To centre a sheet-metal tool bracket on a robot's flange, a small part has to bridge two bores on one axis. The flange has a recess of 31.5 mm H7, 6 mm deep; the bracket is 4 mm thick, lies flat on the flange and has a 28 mm bore. The part stays in the bracket when tools are changed, and must not stand out on the bracket's far side. Screws elsewhere carry the load. The yearly need is 1,500, for indoor use.

Two diameters must run true to each other, so the ring is turned from stainless 303 tube, which cuts freely and does not rust.

The seat is 28.04 mm, 0.04 mm tight in the bracket, so the ring stays put. The pilot is drawn at 31.46 mm, 0.02 mm a side smaller than the recess, and is finish turned to g6, 31.475 to 31.491 mm, so it slides into the H7 recess with 0.005 to 0.025 mm a side. The step between the two, 1.7 mm wide, rests on the bracket's back and stops the ring as it is pressed in.

The pilot is 5 mm long and ends 1 mm short of the recess's floor, so the bracket seats on the flange's face and not on the ring. The seat is 3.8 mm long and stays 0.2 mm below the bracket's surface. A 22 mm bore leaves 3 mm of wall at the seat. Chamfers lead both ends in.

CAD program (CadQuery, mm):

```python
"""Centring ring."""

import cadquery as cq

PLAY = 0.02  # a side, as drawn, between pilot and recess; the pilot is finish turned to g6
RING_PRESS = 0.02
HEAD_SUNK = 0.2
ISO_RECESS_R = 15.75
BRACKET_THICK = 4
CENTRING_R = 14
CENTRING_BORE_R = 11
CENTRING_DEPTH = 5

pilot_r, seat_r, top = ISO_RECESS_R - PLAY, CENTRING_R + RING_PRESS, BRACKET_THICK - HEAD_SUNK
pilot = (
    cq.Workplane("XY")
    .circle(pilot_r)
    .extrude(-CENTRING_DEPTH)
    .faces("<Z")
    .edges()
    .chamfer(0.5)
    .faces(">Z")
    .workplane()
    .circle(seat_r)
    .extrude(top)
    .faces(">Z")
    .edges()
    .chamfer(0.5)
    .faces(">Z")
    .workplane()
    .hole(2 * CENTRING_BORE_R)
    .edges(cq.selectors.RadiusNthSelector(0))
    .chamfer(0.3)
)

result = pilot
```
